In a robot's wrist, a small servo motor drives the last reducer directly, and this part joins the two and seats them in the wrist casting. With the rear face of the reducer's flange as z = 0 and the motor behind it, the reducer has an 80 mm flange with twelve M3 positions on a 74 mm circle, the first at 15°, a 60 mm pilot that reaches back to z = −4, and a keyed hub from −4 to +15; the casting has a 66 mm H7 bore and matching holes for eleven M3 screws and a 3 mm dowel; the motor has a 30 mm pilot, four M4 positions on a 46 mm circle at 45°, and a key from 9.5 to 23.5 mm ahead of its face. The joint peaks at 30 N m, the part must carry the earth bond from motor to casting, and 1,000 a year are needed.

Three pilots must share one axis, so this is a turned part. I make it from 6061-T6 and leave it bare: an anodised skin would insulate the earth bond.

The rim is 80 mm across and 5 mm thick, clamped between reducer and casting. The joint's torque crosses it by friction: eleven M3 screws at about 3.2 kN hold 11 × 3,200 × 0.15 × 0.037 = 195 N m, against 30. Twelve 3.4 mm holes pass the screws and the dowel.

In front, a 60 mm recess 4.5 mm deep takes the reducer's pilot with 0.5 mm to spare. Behind it stands a 5.5 mm web with a 30 mm bore for the motor's pilot and four M4 threads. It puts the motor's face at z = −10, so the key lies from −0.5 to +13.5, wholly inside the hub. A 65.92 mm spigot centres the unit in the casting.

The model, in CadQuery:

```python
"""Motor adapter. Joins the J6 motor to its reducer; the reducer's flange seats on z = 0."""

import cadquery as cq

LEAD_IN = 0.5
LOOSE_FIT = 0.08
CLEARANCE = {3: 3.4, 4: 4.5, 5: 5.5, 6: 6.6, 8: 9, 12: 13.5}
ADAPTER_T, ADAPTER_SPIGOT = 5, 66


class Reducer:
    """A sealed strain wave unit. Its output face is z = 0, and it lies below."""
    # the short unit that takes a motor's shaft
    od = 80  # flange
    front = 20  # output face to the flange
    flange = 6
    length = 30  # output face to the end of the housing
    pcd = 74
    body = 60  # pilot on both sides of the flange


class Motor:
    """An AC servo motor. Its flange face is z = 0, and its shaft points up."""
    pilot = 30
    pcd = 46
    screw = 4
    plate = 5.5  # thickness of what it is screwed to


FLANGE_SCREWS = 12

ADAPTER_RECESS = Reducer.length - Reducer.front - Reducer.flange + 0.5
ADAPTER_LENGTH = ADAPTER_RECESS + Motor.plate

body, spigot, pilot, rim = Reducer.body / 2, (ADAPTER_SPIGOT - LOOSE_FIT) / 2, Motor.pilot / 2, Reducer.od / 2

# A profile (radius, z), turned about z
adapter = (
    cq.Workplane("XZ")
    .polyline([
        (body + LEAD_IN, 0),
        (rim, 0),
        (rim, -ADAPTER_T),
        (spigot, -ADAPTER_T),
        (spigot, LEAD_IN - ADAPTER_LENGTH),
        (spigot - LEAD_IN, -ADAPTER_LENGTH),
        (pilot + LEAD_IN, -ADAPTER_LENGTH),
        (pilot, LEAD_IN - ADAPTER_LENGTH),
        (pilot, -ADAPTER_RECESS),
        (body, -ADAPTER_RECESS),
        (body, -LEAD_IN),
    ])
    .close()
    .revolve(360, (0, 0, 0), (0, 1, 0))
)

# reducer screws
adapter = (
    adapter.copyWorkplane(cq.Workplane("XY"))
    .polarArray(Reducer.pcd / 2, 15, 360, FLANGE_SCREWS)
    .hole(CLEARANCE[3], ADAPTER_T)
)

# motor screws, tapped through
adapter = (
    adapter.copyWorkplane(cq.Workplane("XY", origin=(0, 0, -ADAPTER_RECESS)))
    .polarArray(Motor.pcd / 2, 45, 360, 4)
    .hole(Motor.screw, Motor.plate + 1)
)

result = adapter
```
